Each time the owner of a pool robot drops the filter canister back in, the joint round its inlet must close again. Without a seal there, the pump would draw water past the inlet.

- The canister's inlet is a tube that sticks out of a flat floor. It measures 143.9 × 25.9 mm outside, with 5 mm corners.
- It enters the robot's inlet channel. The channel's flat top lies 4 mm below the canister's floor when the lid is shut, and reaches from 148 × 30 mm out to 162 × 42 mm.
- The heights of both faces vary by some tenths of a millimetre.
- The pressure across the joint is at most 5 kPa.
- The lid's light hold is all that presses the canister down.
- The seal must stay on the canister when that is lifted out, and be replaceable by hand.
- Chlorinated water, sand; 20,000 a year.

With little force to press it and faces that vary, the seal has to be very soft, so it is sponge rubber: EPDM, which stands chlorinated water, with closed cells, as open ones would let water through. It is 6 mm thick and closes to 4, a third of its height. Some tenths of error in the gap still leave it well squeezed.

The hole is 140 × 22 mm, 3.9 mm smaller than the tube each way. The ring is stretched on without glue, by nearly 4 % of its length, and the owner can pull it off. A hole only 0.7 mm smaller than the tube would stretch it by just 0.7 %, and a hole cut in sponge can come out 1 mm too large, which would leave it loose. From 140 × 22 mm, the same error still leaves a stretch of about 2.5 %.

Outside it measures 152 × 34 mm as cut, and about 156 × 38 mm on the tube. That covers the channel's flat top by 4 mm all round and stays 2 to 3 mm inside its outer edge, so no part of it hangs over.

A flat ring of even thickness needs no mould. It is cut from sheet with a steel-rule die, which costs little and leaves slightly hollow edges, good enough for a face seal.

CAD program (CadQuery, mm):

```python
"""Canister seal. Sponge rubber stretched round the throat, at its free size; the canister presses it on the inlet channel"""

import cadquery as cq

FOAM_T = 6
THROAT = (72, 13)


def outline(half_u, half_v, radius, grow=0):
    """The rounded rectangle, grown all round, as a block of foam."""
    return (
        cq.Workplane("XY")
        .rect(2 * (half_u + grow), 2 * (half_v + grow))
        .extrude(FOAM_T)
        .edges("|Z")
        .fillet(radius + grow)
    )


SEAL_PLAN, SEAL_WIDE = (*THROAT, 5), 6
SEAL_TIGHT = 2  # the free ring is so much smaller than the throat all round, and grips it

seal = outline(*SEAL_PLAN, SEAL_WIDE - SEAL_TIGHT).cut(outline(*SEAL_PLAN, -SEAL_TIGHT))

result = seal
```
